Lower shell of a toy quadcopter, holding its battery. Datum: centre, ground z 0, tail +x; "out" means along ±x and ±y.
- Frame: underside z 23, 0.9 thick, between four guard rings 83 across, centred at x ±43.5, y ±43.5; 1.8 holes 44 out; 1.4 x 7 screws 38 out, biting from z 25.9.
- Cell: 20 x 8, 35.5 to 38.5 long, z 14.4 to 22.4, pushed aft by a 6 thick pad. Its connector, 12 long, lies across behind it.
- Door, sliding in from aft: plate 23.2 wide, from x -19.25 aft, underside z 13.1; ribs outside y ±10.55 and rails to y ±13.55, up to z 15.25; sprung barbs to y ±14.2 and z 18.65 that catch at x -3. It closes the rear below z 19.15, aft of x 16.95.
- Emitter tube: 4.6 across at y -20.3, down to z 18.
- Receiver: 5 x 6.95 x 2.8, lying at y 17.15 to 24.1 with its legs rising at y 16.15, face z 14.9, lens radius 2 at y 21.55, looking down.
- 200,000 a year.

ABS, injection moulded, makes star, battery box and door track in one piece without slides.

The box is 51 x 31.4 with its bottom at z 13.1. Ledges along its opening carry the door's rails with 0.15 of play. Two walls, 20.6 apart, centre the cell; their lower edges at z 15.4 also keep the door's ribs down, so it slides the same way belly up. A lug 6 long on each side supports a wall and takes the door's barb on its front face.

Two stops at x 17 hold the cell against the pad's push. They leave 16.6 between them for its leads.

Four pegs of 1.4 locate the shell. Screw heads seat at z 22, so a 7 long screw bites 3.1 deep. A hood shades the receiver, with a 4.4 window for its lens. Edges that slide against the other mould half lean 3°.

CAD program (FreeCAD, mm):

```python
"""Belly."""

import math
import FreeCAD as App
import Part
from FreeCAD import Vector

WALL = 0.9  # the mouldings' wall
PLATE = 1  # wide flat walls
LEAN = math.tan(math.radians(0.75))  # draft, per mm of height
SHUT_OFF = math.tan(math.radians(3))  # lean of the edges along which a mould's halves slide together
CORNER_R = 0.5  # half a wall, in the mouldings' inside corners
LEAD_IN = 0.3
PLAY = 0.15  # between mouldings
PITCH = 87  # from rotor to rotor
HALF = PITCH / 2
RING_BOTTOM = 23
FLOOR_TOP = RING_BOTTOM + WALL
EYE_AT = 20.3
SLEEVE_D = 4.6
RECEIVER_LENS_AT = 5.4  # from the row of legs
RECEIVER_AT = 16.15  # the row of legs
BODY_SCREW_AT = 38
BODY_CLEAR_D = 1.8  # in the belly
BOX_L = 51
BOX_W = 31.4
BOX_CORNER_R = 9
BOX_BOTTOM = 13.1
BOX_FLOOR = BOX_BOTTOM + PLATE
BOX_SKIN = [(BOX_BOTTOM, 0.13), (RING_BOTTOM, 0)]  # height, and how far inside the outline
BOX_EDGE_R = 0.9
BOX_ROOM = [(BOX_FLOOR, 1.45), (BOX_FLOOR + 0.4, 1.15), (RING_BOTTOM, PLATE)]
KEEL_BOTTOM = 20
KEEL = [(KEEL_BOTTOM, 44.3, 0.7), (22.1, 41.7, 3.3), (RING_BOTTOM, 41.7, 3.3)]
KEEL_ROOM = [(KEEL_BOTTOM + WALL, 44.7, 0.7), (RING_BOTTOM, 42.7, 2.7)]
TAIL_W = 3.6
TAIL_END = 45.6
TAIL_T = 1.3
PEG_AT = 44
PEG_D = 1.4
SCREW_WELL_D = 4.9
SCREW_SEAT = 22
DOOR_W = 23.5
DOOR_FRONT = -19.4
DOOR_CAP = 16.8  # from here aft the door is the box's whole end
DOOR_CAP_TOP = 19.3
LUG_L = 6
NOTCH_Y = 13.7
RAIL_BOTTOM = BOX_FLOOR + PLAY
RAIL_TOP = RAIL_BOTTOM + PLATE
GUIDE_Y = 10.3  # inside the belly's two walls, which centre the cell and keep the door's ribs down
GUIDE_BOTTOM = RAIL_TOP + PLAY
GUIDE_TOP = 21.3
GUIDE_T = 1.05
RAMP = 1.2  # long, the lead-ins at the mouth of the door's track
BARB = 0.5
HOOD_W = 8
HOOD_END = 25.3
HOOD_BOTTOM = 13.8
HOOD_WINDOW_D = 4.4
CELL_STOP = 17  # behind it
CELL_STOP_Y = 8.3  # the leads leave between the two stops

UP = Vector(0, 0, 1)


def outline(points, y=0):
    """A polygon of (x, z) points."""
    corners = [Vector(x, y, z) for x, z in points]
    return Part.Face(Part.makePolygon(corners + corners[:1]))


def turned(points):
    """A body of revolution about z, from (radius, height) points."""
    return outline(points).revolve(Vector(0, 0, 0), UP, 360)


def around(shape, radius):
    """Four copies of a shape, at this distance from the z axis."""
    first = shape.translated(Vector(radius, 0, 0))
    return [first.rotated(Vector(0, 0, 0), UP, 90 * k) for k in range(4)]


def stacked(sections):
    """A body through closed wires."""
    return Part.makeLoft(sections, True, True)


def star(z, flank, tip):
    """The four-pointed outline whose flanks follow the rings."""
    centre = Vector(HALF - math.sqrt((flank + tip) ** 2 - HALF**2), 0, 0)
    touch = centre + (Vector(HALF, HALF, 0) - centre).normalize() * tip
    waist = HALF - flank / math.sqrt(2)
    points = [Vector(touch.x, -touch.y, z), Vector(centre.x + tip, 0, z), Vector(touch.x, touch.y, z),
              Vector(waist, waist, z), Vector(touch.y, touch.x, z)]
    edges = []
    for k in range(4):
        rotation = App.Rotation(UP, 90 * k)
        turn = [rotation.multVec(p) for p in points]
        edges.append(Part.Arc(*turn[:3]).toShape())
        edges.append(Part.Arc(*turn[2:]).toShape())
    return Part.Wire(edges)


def box_outline(z, inset):
    x, y, r = BOX_L / 2 - inset, BOX_W / 2 - inset, BOX_CORNER_R - inset
    return Part.Wire([
        Part.makeLine(Vector(x, r - y, z), Vector(x, y - r, z)),
        Part.makeCircle(r, Vector(x - r, y - r, z), UP, 0, 90),
        Part.makeLine(Vector(x - r, y, z), Vector(r - x, y, z)),
        Part.makeCircle(r, Vector(r - x, y - r, z), UP, 90, 180),
        Part.makeLine(Vector(-x, y - r, z), Vector(-x, r - y, z)),
        Part.makeCircle(r, Vector(r - x, r - y, z), UP, 180, 270),
        Part.makeLine(Vector(r - x, -y, z), Vector(x - r, -y, z)),
        Part.makeCircle(r, Vector(x - r, r - y, z), UP, 270, 360),
    ])


def star_body(rows):
    return stacked([star(z, flank, tip) for z, flank, tip in rows])


def box_body(rows, bottom_r=0):
    body = stacked([box_outline(z, inset) for z, inset in rows])
    if bottom_r:
        body = body.makeFillet(bottom_r, edges_at(body, rows[0][0]))
    return body


def edges_at(shape, bottom):
    """The edges around a shape's flat bottom."""
    return [e for e in shape.Edges if e.CenterOfMass.z < bottom + 1e-4]


def under_top(edges):
    return [e for e in edges if e.CenterOfMass.z < RING_BOTTOM - LEAD_IN]


def new_edges(skins, combined):
    """The edges along which the skins meet."""
    old = Part.Compound([e for skin in skins for e in skin.Edges])
    middle = lambda e: Part.Vertex(e.valueAt((e.FirstParameter + e.LastParameter) / 2))
    return [e for e in combined.Edges if middle(e).distToShape(old)[0] > 1e-3]


def drafted_block(length, width, bottom, top, lean=LEAN, end_lean=None):
    """A block of these sizes at its bottom, which narrows upward, or widens if lean is negative; its ends may have a lean of their own."""
    def plan(z):
        x = length / 2 - (end_lean or lean) * (z - bottom)
        y = width / 2 - lean * (z - bottom)
        return Part.makePolygon([Vector(sx * x, sy * y, z) for sx, sy in ((-1, -1), (1, -1), (1, 1), (-1, 1), (-1, -1))])
    return stacked([plan(bottom), plan(top)])


def prism(side, y0, y1):
    """An outline of (x, z) points, drawn out along y."""
    return outline(side, y0).extrude(Vector(0, y1 - y0, 0))


def hood(inset, bottom):
    """The receiver's shade on the belly's right side, or the room in it."""
    start = BOX_W / 2 - PLATE + inset
    length = HOOD_END - inset - start
    return drafted_block(HOOD_W - 2 * inset, length, bottom, RING_BOTTOM, -LEAN).translated(Vector(0, start + length / 2, 0))


def lug_notches():
    """The room for a latch under each of the belly's two lugs, open downward."""
    inner, outer = GUIDE_Y + WALL - 0.02, NOTCH_Y + 0.03
    notch = drafted_block(LUG_L + 2 * SHUT_OFF * PLATE, outer - inner, BOX_BOTTOM, DOOR_CAP_TOP, end_lean=SHUT_OFF)
    return [notch.translated(Vector(0, side * (inner + outer) / 2, 0)) for side in (-1, 1)]


def rib_way():
    """The room under the guide walls in which the door's ribs run; its mouth is flared."""
    side = [(DOOR_FRONT, BOX_BOTTOM), (DOOR_CAP + RAMP, BOX_BOTTOM), (DOOR_CAP + RAMP, GUIDE_BOTTOM + 2 * RAMP), (DOOR_CAP - RAMP, GUIDE_BOTTOM),
            (DOOR_FRONT + SHUT_OFF * (GUIDE_BOTTOM - BOX_FLOOR), GUIDE_BOTTOM), (DOOR_FRONT, BOX_FLOOR)]
    return prism(side, -DOOR_W / 2, DOOR_W / 2)


def make_belly():
    """The star under the frame, with the battery box, the door's track and the receiver's hood."""
    wall_y, guide_y, nose = BOX_W / 2 - WALL / 2, GUIDE_Y + GUIDE_T / 2, 1.75 - BOX_L / 2
    box, shade = box_body(BOX_SKIN, BOX_EDGE_R), hood(0, HOOD_BOTTOM)
    skins = [star_body(KEEL), box, shade]

    keel_pockets = star_body(KEEL_ROOM).cut([box, shade])
    keel_pockets = keel_pockets.makeFillet(CORNER_R, edges_at(keel_pockets, KEEL_BOTTOM + WALL))

    hood_room = hood(WALL + 0.1, HOOD_BOTTOM + WALL)
    hood_room = hood_room.makeFillet(CORNER_R, under_top(hood_room.Edges))

    belly = skins[0].fuse(skins[1:]).removeSplitter()
    belly = belly.makeFillet(CORNER_R, under_top(new_edges(skins, belly)))
    tail = Part.makeBox(14, TAIL_W, TAIL_T, Vector(-7, -TAIL_W / 2, RING_BOTTOM - TAIL_T))
    belly = belly.fuse(around(tail, TAIL_END - 7)).removeSplitter()
    belly = belly.cut([keel_pockets, box_body(BOX_ROOM), hood_room])

    well = turned([(0, KEEL_BOTTOM + 0.4), (SCREW_WELL_D / 2 - 0.05, KEEL_BOTTOM + 0.4), (SCREW_WELL_D / 2, RING_BOTTOM), (0, RING_BOTTOM)])
    screw_hole = turned([(0, KEEL_BOTTOM), (1.52, KEEL_BOTTOM), (1.48, SCREW_SEAT), (BODY_CLEAR_D / 2, SCREW_SEAT), (BODY_CLEAR_D / 2, RING_BOTTOM), (0, RING_BOTTOM)])
    belly = belly.fuse(around(well, BODY_SCREW_AT)).removeSplitter()
    belly = belly.cut(around(screw_hole, BODY_SCREW_AT))

    peg = turned([(0, RING_BOTTOM), (PEG_D / 2, RING_BOTTOM), (PEG_D / 2, FLOOR_TOP - LEAD_IN), (PEG_D / 2 - 0.2, FLOOR_TOP), (0, FLOOR_TOP)])
    belly = belly.fuse(around(peg, PEG_AT)).removeSplitter()

    hood_window = Part.makeCylinder(HOOD_WINDOW_D / 2, WALL, Vector(0, RECEIVER_AT + RECEIVER_LENS_AT, HOOD_BOTTOM))
    eye_hole = Part.makeCylinder(SLEEVE_D / 2 + LEAD_IN, WALL, Vector(0, -EYE_AT, KEEL_BOTTOM))
    belly = belly.cut([hood_window, eye_hole])

    for side in (-1, 1):
        # guide wall
        guide = drafted_block(CELL_STOP + WALL - nose, GUIDE_T, BOX_FLOOR, GUIDE_TOP, 0.7 * LEAN)
        guide.translate(Vector((nose + CELL_STOP + WALL) / 2, side * guide_y, 0))
        # the lug carries its middle and takes the door's barb
        lug = drafted_block(LUG_L, wall_y - guide_y, BOX_FLOOR, DOOR_CAP_TOP + PLATE, end_lean=SHUT_OFF)
        lug.translate(Vector(0, side * (wall_y + guide_y) / 2, 0))
        # the cell's stop carries its rear end
        stop = drafted_block(PLATE, wall_y - CELL_STOP_Y, DOOR_CAP_TOP, RING_BOTTOM)
        stop.translate(Vector(CELL_STOP + PLATE / 2, side * (wall_y + CELL_STOP_Y) / 2, 0))
        belly = belly.fuse([guide, lug, stop]).removeSplitter()

    belly = belly.cut([*lug_notches(), rib_way(), door_cap_room()])
    # lead-in of the ledges
    belly = belly.cut(prism([(DOOR_CAP - RAMP, BOX_FLOOR), (DOOR_CAP, BOX_FLOOR - 0.4), (DOOR_CAP, BOX_FLOOR)], -NOTCH_Y - BARB, NOTCH_Y + BARB))
    return belly.removeSplitter()


def door_cap_room():
    """The box's rear end, which belongs to the door."""
    bottom = BOX_BOTTOM - 1
    seam = lambda z: (DOOR_CAP + SHUT_OFF * (z - (BOX_BOTTOM + DOOR_CAP_TOP) / 2), z)
    return prism([seam(bottom), (BOX_L, bottom), (BOX_L, DOOR_CAP_TOP), seam(DOOR_CAP_TOP)], -BOX_L, BOX_L)


result = make_belly()
Part.show(result)
```
